Arcs of up to 1,600 A at 380 V, 300 an hour, must be squeezed, cooled and let out upward and forward from a contactor pole. Two half shells do this, meeting on the pole's middle plane. This is the right half; 36,000 a year.

Positions from the pivot's axis:
- Pivot: an M5 screw. A steel cheek, its inner face 15 mm from the middle plane, is pressed against the shell by a spring washer, so that friction holds the chute anywhere in its 90° swing.
- Contacts: they touch 34 mm down, 23 forward, and open 8 mm forward. The fixed one reaches 9 mm from the middle plane. Both enter from behind and below.
- Rest when shut: a 17.5 mm sleeve, axis 34 down, 6 back.
- Arc horn: a 4 mm copper bar that curves from the fixed contact over the top of that sleeve, its outside 23 mm from the sleeve's axis. It too reaches 9 mm from the middle plane, and it stops the open chute at 90°.
- Second screw: M5, 73.5 down, 68 forward. Its end stands 18.5 mm from the middle plane and takes a 1.2 mm washer and a 4.7 mm nut.

An arc would melt a thermoplastic wall, so the shell is pressed in BMC, a glass-filled thermoset. With the joint on the middle plane, the chamber and the outside both release along one line, without slides.

Round the contacts the chamber is 11 mm deep, which leaves 2 mm beside the fixed contact. It then narrows to 2 mm. With the opposite half that makes a 4 mm slot, open at the top and front, where the arc is pressed against cool walls. The outside slopes in with it, so the wall is 2.5 mm where it lies flat and about 4 mm on the slope.

The flank lies 13.5 mm from the middle plane. Only a boss of about 10 mm round the pivot reaches 15 mm, so the cheek rubs there and nowhere else.

The flank runs flat up to that boss. A 17 mm ring sunk round it to 10.3 mm would break into the chamber, whose roof is at 11 mm: the two would overlap in a gap of about 0.9 by 7 mm, through which the arc's hot gas could reach the steel cheek. Without a ring the boss stands 1.5 mm above the flank, and beside it the chamber is closed by a wall of 2.5 mm.

At the second screw the face is lowered to 10.3 mm. Washer and nut then end at 16.2 mm, within the screw's 18.5. On the flank they would end at 19.4 mm, beyond it.

The part in build123d (millimetres):

```python
"""Chute right. X runs down and Y forward, with the pivot's axis at (-89, 54); Z runs from the pole's middle plane toward the cheek."""

from functools import cache
from math import radians, tan
from build123d import *

DRAFT = 0.6
CHEEK_X = 15
BLOWOUT = Vector(-55, 48)
CORE_SLEEVE_D = 17.5
CHUTE_PIVOT = Vector(-89, 54)
CHUTE_CATCH = Vector(-15.5, 122)
CHUTE_SIDE, CHUTE_ROOM, CHUTE_LIP, CHUTE_SLOT, CHUTE_CAP = 13.5, 11, 4.5, 2, 10.3  # from the seam
CUT = Mode.SUBTRACT


def outline(corners):
    """A face through corners (x, y), rounded where one has a radius (x, y, r)."""
    with BuildSketch() as face:
        Polygon(*[corner[:2] for corner in corners], align=None)
        for x, y, radius in (corner for corner in corners if len(corner) == 3):
            fillet(face.vertices().sort_by_distance((x, y, 0))[0], radius)
    return face.sketch


def prism(corners, start, end, taper=DRAFT, plane=Plane.XY):
    """An outline on the plane at start, drawn to end and narrowing by the taper."""
    with BuildPart() as solid:
        with BuildSketch(plane.offset(start)):
            add(outline(corners))
        extrude(amount=end - start)
        if taper:
            draft(solid.faces().sort_by(Axis(plane.origin, plane.z_dir))[1:-1], plane.offset(start), taper if end > start else -taper)
    return solid.part


def peg(d, start, end, x=0, y=0, plane=Plane.XY, taper=DRAFT):
    """A round peg or core pin, narrowing by the taper from start to end."""
    narrow = d / 2 - abs(end - start) * tan(radians(taper))
    return plane.location * Pos(x, y) * turned([(0, start), (d / 2, start), (narrow, end), (0, end)])


def turned(profile):
    """A profile of (r, z) turned about the z axis."""
    with BuildPart() as solid:
        with BuildSketch(Plane.XZ):
            add(outline(profile))
        revolve(axis=Axis.Z)
    return solid.part


def bowed(height, before, crown, after):
    """A section of the chute: straight edges, and one that bows out through crown."""
    with BuildSketch(Plane.XY.offset(height)) as section:
        with BuildLine():
            Polyline(*after, *before)
            if crown:
                ThreePointArc(before[-1], crown, after[0])
            else:
                Line(before[-1], after[0])
        make_face()
    return section.sketch


def chute_room():
    """The contact chamber, open below and behind, which narrows to the exit slot."""
    below, behind = [(-90, 30), (-90, 41), (-82, 48), (-82, 62), (-94, 70)], [(-28, 124), (-24, 111), (10, 106), (10, 30)]
    with BuildPart() as room:
        loft([bowed(CHUTE_SLOT, [*below, (-94, 85)], (-82.7, 112.2), [(-55.5, 123.5), *behind]),
              bowed(CHUTE_ROOM, [(-89.5, 30), (-89.5, 40.8), (-81.5, 47.8), (-81.5, 62.5), (-91, 71), (-90.5, 75)], None, [(-60, 120), (-29, 121), (-24.5, 110.5), (10, 105.5), (10, 30)])], ruled=True)
        add(prism([*below, (-94, 79), (-110, 79), (-110, 140), (-28, 140), *behind], 0, CHUTE_SLOT, 0))
    return room.part


@cache
def make_chute_right():
    seat = BLOWOUT.Y + CORE_SLEEVE_D / 2 - CHUTE_ROOM * tan(radians(1))  # shut, the side wall rests on the core sleeve
    corners = [(-101.5, 43, 8), (-66.5, 43, 2), (-64.5, seat, 5), (-46, seat, 2), (-12, 66, 5), (2, 80, 5), (2, 112, 20), (-9, 131.5, 12), (-101.5, 131.5, 46)]
    with BuildPart() as flank:  # what the sloping flank takes off the block
        add(prism([(-112, 61), (-25, 70), (-25, 140), (-112, 140)], CHEEK_X, CHUTE_LIP, 2))
        loft([bowed(CHUTE_LIP, [(-98, 50), (-98, 85)], (-85.5, 115), [(-55.5, 127.5), (-15, 128), (-15, 50)]),
              bowed(CHUTE_SIDE, [(-97, 50), (-96, 73)], None, [(-62, 123), (-15, 125), (-15, 50)])], ruled=True, mode=CUT)
    with BuildPart() as chute:
        add(prism(corners, 0, CHUTE_SIDE, 1))
        add(flank.part, mode=CUT)
        add(prism([(-30, 140), (-23, 114, 4), (8, 108), (8, 140)], CHEEK_X, CHUTE_CAP, 2), mode=CUT)
        add(peg(10, CHUTE_CAP, CHEEK_X, CHUTE_PIVOT.X, CHUTE_PIVOT.Y, taper=2))  # a ring sunk round it would open the chamber
        add(chute_room(), mode=CUT)
        add([peg(5.7, CHEEK_X, 0, at.X, at.Y, taper=1) for at in (CHUTE_PIVOT, CHUTE_CATCH)], mode=CUT)
    return chute.part


result = make_chute_right()
```
